- Holds the battery plug and a USB-C socket at a quadcopter's tail, and leads the battery wires forward.
- Datum: frame centre on the floor.
- Deck: height 32.5 to 35.5. M2 screws come down through it 47.8 mm behind, ±5.7 mm. A window in it, 34.8 to 44.3 mm behind, lets the socket look up.
- Socket: 8.94 x 3.26 mm, upright, 39.6 mm behind, on a board whose top is at 29.2, with 2 mm thread-forming screws from below at ±7.6 mm.
- XT60 plug: 15.6 x 8.2 x 16 mm, with two 3 mm wires already soldered on. The battery stands in front of it.
- The wires run forward on the left, their centres 12.7 and 15.8 mm out, at height 26.2.
- A propeller of 38 mm radius turns 46.5 mm behind and 46.5 mm left, and another as far right, both up to height 21.5.
- The body's top behind the deck is at 18.5.
- Unplugging pulls with 25 N.
- 1,000 a year.

The plug must go in with its wires on and stay there without screws. Moulded TPU does that: the seat is 0.2 mm a side smaller than the plug and grips it by stretch, and the mount is open below so that the wires drop through. Whether the grip holds 25 N has to be tested. The seat leans back 27 degrees, so the battery's plug comes in from above and behind, clear of the pack.

A 3.3 mm shelf lies under the deck, and a boss on it fills the deck's window round the USB socket. TPU holds a thread poorly, so the deck's screws get bores for flanged metal inserts, pressed in from below. The USB board's screws do bite into the TPU and need a test.

On the left a guide with 1 mm walls keeps the wires off the propeller. Its floor is at 23.6 mm, 2.1 mm above the blades. It is open along its inner side, and a small lip keeps the wires in. The floor runs back to the guide's rear wall, 61 mm behind, because the wires turn about 3 mm above the blades there: a floor that ended at 53.5 mm would leave 7.5 mm where a slack wire can sag into the propeller. Behind the shelf the floor also reaches inward to 7.6 mm from the middle, as the blades come to 8.8 mm. In front the guide starts 24 mm behind, since the blades pass under the outer wire as far forward as that; a guide that started with the shelf, at 35 mm, would leave 11 mm of wire bare above them. These 11 mm stand out ahead of the shelf and carry only the wires. They have no lip, because the blades don't reach past the guide's inner edge there. With the floor closed, the core for the guide's inside is drawn out forward, and the soft lip gives way to it. The rear wall stands on the body and takes the push of plugging in.

CAD program (CadQuery, mm):

```python
"""Tail mount."""

import cadquery as cq
from math import radians, tan

POST_L = 23
M2_CORE = 1.6
PLAY, FIT, GRIP = 0.25, 0.15, 0.15  # a side: room at moulded faces, room where it locates, and squeeze
SHUT_OFF = 4  # degrees of lean where the halves of a mould shut on each other
RIM_Z = 8
DUCT_Z = 18.5
BOTTOM_T, TOP_T = 1.5, 3
BAY_Z = RIM_Z + BOTTOM_T
DECK_Z = BAY_Z + POST_L
TOP_Z = DECK_Z + TOP_T
USB_WINDOW = [(2.8, 34.8, 1.5), (11, 38, 1.2), (6.4, 44.3, 1.2)]
TAIL_SCREW = (5.7, 47.8)
XT60_W, XT60_T, XT60_L, XT60_KEY, XT60_PITCH = 15.6, 8.2, 16, 2.4, 7.2  # XT60 male plug
XT60_CUP = 5
XT60_SQUEEZE = 0.2  # a side: the soft seat holds the plug by its stretch, and it is pushed out from below
XT60_TOP, XT60_LEAN = (0, 68.9, 46.4), 27
TAIL_HALF, TAIL_ROUND = 9.4, 1.8
TAIL_PANEL, TAIL_PANEL_DEPTH = [(-6, -3), (-6, -13, 3), (6, -13, 3), (6, -3)], 0.4
TAIL_FRONT, DIMPLE, DIMPLE_R = 5.9, (61, 35), 1.6
USB_Y = 39.6
USB_W = 8.94
USB_T = 3.26
SHELF_Z, SHELF_HALF, SHELF_Y = 29.2, 10.4, (35, 51)
TAIL = [(SHELF_Y[1], DUCT_Z), (64.5, DUCT_Z, 2), (74.8, 38.8, 2), (61.7, 45.4, 2), (56.9, TOP_Z, 5), (SHELF_Y[1], TOP_Z)]
CORNER_HOLE, CORNER_HOLE_D, CORNER_HOLE_Z = (6.3, 72.2), 1.5, 37  # upright and blind
LEAD_ROOM_Y, LEAD_ROOM_Z = (52.6, 62.6), 33.8  # open below and in front
LEAD_ROOM_KNEE = 27  # above it the room's back wall leans forward
GUIDE_X, GUIDE_Y, GUIDE_Z = (SHELF_HALF - 0.1, 18.4), (24, 62), (23.6, 29)  # as long as blades pass under the wires; its floor is 8.9 under the deck
GUIDE_ROUND, GUIDE_WALL, GUIDE_DISH = 8, 1, 0.5
GUIDE_LIP, GUIDE_WEB = (0.8, 12, 0.7), (2.5, 1.5)  # the lip along its open side, and the section of its web to the shelf
BUSH_D, BUSH_FLANGE_D, BUSH_FLANGE_T = 3.2, 5.2, 0.6  # flanged threaded insert, as long as the shelf is thick
USB_SCREW_X = 7.6
USB_SCREW_DEPTH = 5.5
XT60_PLACE = cq.Location(XT60_TOP, (1, 0, 0), -XT60_LEAN)


def outline(corners, grow=0):
    """A polygon whose corners are (x, y) or (x, y, radius)."""
    wire = cq.Wire.makePolygon([cq.Vector(*c[:2]) for c in corners], close=True)
    for x, y, radius in (c for c in corners if len(c) == 3 and c[2]):
        corner = min(wire.Vertices(), key=lambda v: (v.Center() - cq.Vector(x, y)).Length)
        wire = wire.fillet2D(radius, [corner])
    if grow:
        wire = wire.offset2D(grow)[0]
    return cq.Sketch().face(wire)


def flip_x(corners):
    return [(-c[0], *c[1:]) for c in reversed(corners)]


def flip_y(corners):
    return [(c[0], -c[1], *c[2:]) for c in reversed(corners)]


def pair(x, y):
    return [(x, y), (-x, y)]


def prism(sketch, z0, z1):
    return cq.Workplane("XY", origin=(0, 0, z0)).placeSketch(sketch).extrude(z1 - z0)


def xt60_section(grow=0):
    w, t = XT60_W / 2 + grow, XT60_T / 2 + grow
    half = [(-w, -t, 0.5), (w - XT60_KEY, -t, 0.5), (w, XT60_KEY - t, 0.5)]
    return outline(half + flip_y(half))


def lead_room(top, half):
    """Up to a height; carried on through the plug's seat, its back is where cavity and core meet."""
    front, back = LEAD_ROOM_Y
    side = outline([(front, DUCT_Z), (back, DUCT_Z), (back, LEAD_ROOM_KNEE),
                    (back - (top - LEAD_ROOM_KNEE) * tan(radians(SHUT_OFF)), top), (front, top)])
    return cq.Workplane("YZ", origin=(-half, 0, 0)).placeSketch(side).extrude(2 * half)


def plug_seat():
    """The plug's seat with a lead-in at its front, a ledge to stop on, and room for the solder cups."""
    width = XT60_W - 2 * XT60_SQUEEZE
    plane = cq.Plane(XT60_PLACE)
    lead_in = (
        cq.Workplane(plane)
        .center(0, -XT60_T / 4)
        .rect(width, XT60_T / 2)
        .extrude(-XT60_L)
        .cut(lead_room(XT60_TOP[2] + XT60_T, XT60_W))
    )
    plug = cq.Workplane(plane).placeSketch(xt60_section(-XT60_SQUEEZE)).extrude(-XT60_L)
    cups = (
        cq.Workplane(plane)
        .slot2D(XT60_PITCH + XT60_T - 2, XT60_T - 2)
        .extrude(-XT60_L - 1.5 * XT60_CUP)
    )
    return plug.union(lead_in).union(cups)


def block(xs, ys, zs):
    """A box between two values on each axis."""
    size = [b - a for a, b in (xs, ys, zs)]
    return cq.Workplane("XY", origin=(xs[0], ys[0], zs[0])).box(*size, centered=False)


def guide_plan(inset=0):
    start, x, y = GUIDE_X[0], GUIDE_X[1] - inset, GUIDE_Y[1] - inset
    return [(start, GUIDE_Y[0]), (x, GUIDE_Y[0]), (x, y, GUIDE_ROUND - inset), (TAIL_HALF - 2, y), (TAIL_HALF - 2, SHELF_Y[1] + inset), (start, SHELF_Y[1] + inset)]


mount = (
    cq.Workplane("YZ", origin=(-TAIL_HALF, 0, 0))
    .placeSketch(outline(TAIL))
    .extrude(2 * TAIL_HALF)
    .faces("|X")
    .edges("not <Y")
    .fillet(TAIL_ROUND)
)
panel = (
    cq.Workplane("XZ")
    .workplane(offset=TAIL_FRONT + 1)
    .placeSketch(outline(TAIL_PANEL))
    .extrude(-1 - TAIL_PANEL_DEPTH)
)
mount = mount.cut(cq.Workplane(obj=panel.val().moved(XT60_PLACE)))
for side in (1, -1):
    dimple = cq.Solid.makeCone(
        DIMPLE_R, DIMPLE_R / 2, TAIL_PANEL_DEPTH * 1.5,
        pnt=cq.Vector(side * TAIL_HALF, *DIMPLE), dir=cq.Vector(-side, 0, 0),
    )
    mount = mount.cut(cq.Workplane(obj=dimple))

# shelf under the deck, with a boss that fills its window
half = [(SHELF_HALF, SHELF_Y[0], 1), (SHELF_HALF, USB_WINDOW[2][1], 4), (TAIL_HALF, SHELF_Y[1] + 2)]
wedge = [(0, TAIL_SCREW[1] - 0.8), *[(x, SHELF_Y[1]) for x in (4.8, -4.8)]]
mount = (
    mount
    .union(prism(outline(half + flip_x(half)), SHELF_Z, DECK_Z))
    .union(prism(outline(USB_WINDOW + flip_x(USB_WINDOW), -PLAY), DECK_Z, TOP_Z))
    .union(prism(outline(wedge), DECK_Z, TOP_Z))
)
mount = (
    mount.copyWorkplane(cq.Workplane("XY", origin=(0, 0, SHELF_Z)))
    .pushPoints([(0, USB_Y)])
    .slot2D(USB_W + 2 * FIT, USB_T + 2 * FIT)
    .cutBlind(TOP_Z - SHELF_Z)
    .pushPoints(pair(*TAIL_SCREW))
    .circle(BUSH_D / 2 - GRIP)
    .cutBlind(DECK_Z - SHELF_Z)
    .pushPoints(pair(*TAIL_SCREW))
    .circle(BUSH_FLANGE_D / 2 + FIT)
    .cutBlind(BUSH_FLANGE_T)
    .pushPoints(pair(USB_SCREW_X, USB_Y))
    .circle(M2_CORE / 2)
    .cutBlind(USB_SCREW_DEPTH)
)
mount = (
    mount.copyWorkplane(cq.Workplane("XY", origin=(0, 0, CORNER_HOLE_Z)))
    .pushPoints(pair(*CORNER_HOLE))
    .circle(CORNER_HOLE_D / 2)
    .cutBlind(XT60_T)
)

# guide that keeps the battery leads out of the left rear propeller; they are pressed in sideways, over a lip
x0, y0, y1, (z0, z1) = GUIDE_X[0], SHELF_Y[0], GUIDE_Y[1], GUIDE_Z  # lip and web start with the shelf
dish = outline(guide_plan(GUIDE_WALL)).rect(2 * (x0 + GUIDE_WALL), 4 * y1, mode="s")
mount = (
    mount
    .union(prism(outline(guide_plan()), z0, z1 + GUIDE_DISH))
    .cut(prism(outline(guide_plan(GUIDE_WALL)), z0 + GUIDE_WALL, z1 - GUIDE_WALL))
    .cut(prism(dish, z1, z1 + GUIDE_DISH))
    .union(block((x0, x0 + GUIDE_LIP[0]), (y0, y0 + GUIDE_LIP[1]), (z0, z0 + GUIDE_WALL + GUIDE_LIP[2])))
    .union(block((x0 + GUIDE_WALL - GUIDE_WEB[0], x0 + GUIDE_WALL), (y0, LEAD_ROOM_Y[0]), (SHELF_Z, SHELF_Z + GUIDE_WEB[1])))
)

# room for the leads; only the back wall comes down to the body, outside both rear propeller circles
half, front, arch = XT60_W / 2 - XT60_SQUEEZE, SHELF_Y[1], y1 - GUIDE_WALL
mount = (
    mount
    .cut(lead_room(LEAD_ROOM_Z, half))
    .cut(block((-half, half), (front, arch), (DUCT_Z, SHELF_Z)))
    .cut(block((-x0, x0), (front, arch), (DUCT_Z, z0)))
    .cut(block((0, x0), (front, arch), (z0 + GUIDE_WALL, z1 - GUIDE_WALL)))  # the guide's floor stays, above the blades
    .cut(plug_seat())
)

result = mount
```
